When a robot picks up a tool, two pins on the tool find two bushings in the aluminium wrist half. Please design the bushing.

Depths are from the wrist half's front face, which nothing may overhang. The seat is 23 mm across for the first 2 mm, then 20 mm down to 18 mm. A 17 mm hole continues behind it for the end of the pin.

The pin is 39 mm long. It has a 9.5 mm tip and widens to a short land of 15.93 mm. Docked, that land ends 4.8 mm deep. It may have no more than 0.05 mm of play in all, because it sets how exactly the tool comes back.

Twist loads each pin sideways with up to 8.6 kN. The robot may arrive 1 mm off to the side. Count on 300,000 changes with greased pins at -35 to 80 °C, and on 600 bushings a year.

Aluminium would wear under 300,000 pin entries, and the play is only 0.05 mm. The bushing is therefore 440C stainless, turned, hardened and ground.

The body is 20.05 mm across, a 0.05 mm press fit in its seat. Pressing closes the 16 mm bore by an estimated 0.02 mm, which leaves 0.05 mm over the 15.93 mm pin; this is to be checked on the first ones. A 1 mm taper at the back starts the press fit.

At 80 °C the play is too large. Over 60 °C of warming the aluminium seat outgrows the steel by 20 x 60 x 0.0000134 = 0.016 mm, so 0.034 mm of the press fit is left. The bore then closes by only 0.02 x 0.034 / 0.05 = 0.014 mm, and the play is 0.07 - 0.014 = 0.056 mm. The bore must therefore be ground to 15.99 mm before pressing, not 16 mm as drawn. That leaves about 0.046 mm at 80 °C and 0.034 mm at -35 °C; whether both pins still enter freely in the cold is to be tried on the first ones.

A 22.8 mm head stops the bushing at its depth, with its front 0.1 mm below the face. The bore is open at the back because the pin runs on through it.

The mouth opens to 18.4 mm, so a 9.5 mm tip can be (18.4 - 9.5) / 2 = 4.4 mm off and still enter. This cone is only 1.2 mm deep, because the pin's land bears just behind it. There 3.5 mm of contact carries 8,600 / (16 x 3.5) = 150 MPa.

CAD program (OpenSCAD, mm):

```openscad
// Guide bushing.

$fn = 96;

tight = 0.05;
pin_d = 16;
bush_head_d = 23;
bush_head_depth = 2;
bush_seat_d = 20;
bush_seat_depth = 18;
bush_lead = 1.2;

head = bush_head_d - 0.2;
body = bush_seat_d + tight;
top = -0.1;
end = 0.5 - bush_seat_depth;

// A solid of revolution about z, from [diameter, z] corners.
module turned(profile) {
    rotate_extrude()
        polygon([for (p = profile) [p[0] / 2, p[1]]]);
}

turned([
    // outside, from top to bottom
    [head, top],
    [head, -bush_head_depth],
    [body, -bush_head_depth],
    [body, end + 1],
    [body - 0.8, end],
    // bore, from bottom to top
    [pin_d, end],
    [pin_d, top - bush_lead],
    [pin_d + 2 * bush_lead, top]
]);
```
